Each end of a cart's bumper bar is an open cut. It shows an aluminium profile 12 mm deep and 17 high, with a dovetail groove, and in front of it a hollow soft strip that adds 9 mm and has 5 mm radii on its outer corners. We need something to close that end, hide the raw cut and keep the strip from creeping out lengthwise. It mustn't stop the strip from being squeezed, because that's how it senses contact. The cart's side lies 13 mm beyond the cut, and the piece has to stay inside it. 800 a year, used indoors.

A hard cap would prop the soft strip at its end and make a blind spot there, so the cap is rubber. I take EPDM sheet, 3 mm thick, and cut it by laser. The outline is so simple that a mould would gain nothing.

It follows the bar exactly: 21 deep, 17 high, with the same 5 mm radii on the two outer corners. Nothing stands proud to catch on a trolley or a trouser leg. The cap is glued to the aluminium's end face only. That leaves the front 9 mm free to fold in with the strip, while the glued part covers the groove and blocks the strip's foot.

At 3 mm it ends 10 mm inside the cart's side. Both faces are flat, so one shape fits either end of the bar.

CAD program (FreeCAD, mm):

```python
"""Edge cap. Rubber, so that it gives with the edge."""

import math

import FreeCAD as App
import Part
from FreeCAD import Vector

BAR_H = 17
CARRIER_D, EDGE_D, EDGE_R, EDGE_CAP_T = 12, 9, 5, 3


def nose(start):
    """The bumper's rounded outline, from start outward."""
    end = CARRIER_D + EDGE_D
    y = BAR_H / 2
    cx, cy = end - EDGE_R, y - EDGE_R
    d = EDGE_R * math.sqrt(0.5)
    outline = [
        Part.LineSegment(Vector(start, -y, 0), Vector(cx, -y, 0)),
        Part.Arc(Vector(cx, -y, 0), Vector(cx + d, -cy - d, 0), Vector(end, -cy, 0)),
        Part.LineSegment(Vector(end, -cy, 0), Vector(end, cy, 0)),
        Part.Arc(Vector(end, cy, 0), Vector(cx + d, cy + d, 0), Vector(cx, y, 0)),
        Part.LineSegment(Vector(cx, y, 0), Vector(start, y, 0)),
        Part.LineSegment(Vector(start, y, 0), Vector(start, -y, 0)),
    ]
    return Part.Face(Part.Wire([c.toShape() for c in outline]))


cap = nose(0).extrude(Vector(0, 0, EDGE_CAP_T))
cap.translate(Vector(0, 0, -EDGE_CAP_T / 2))

result = cap
Part.show(result)
```
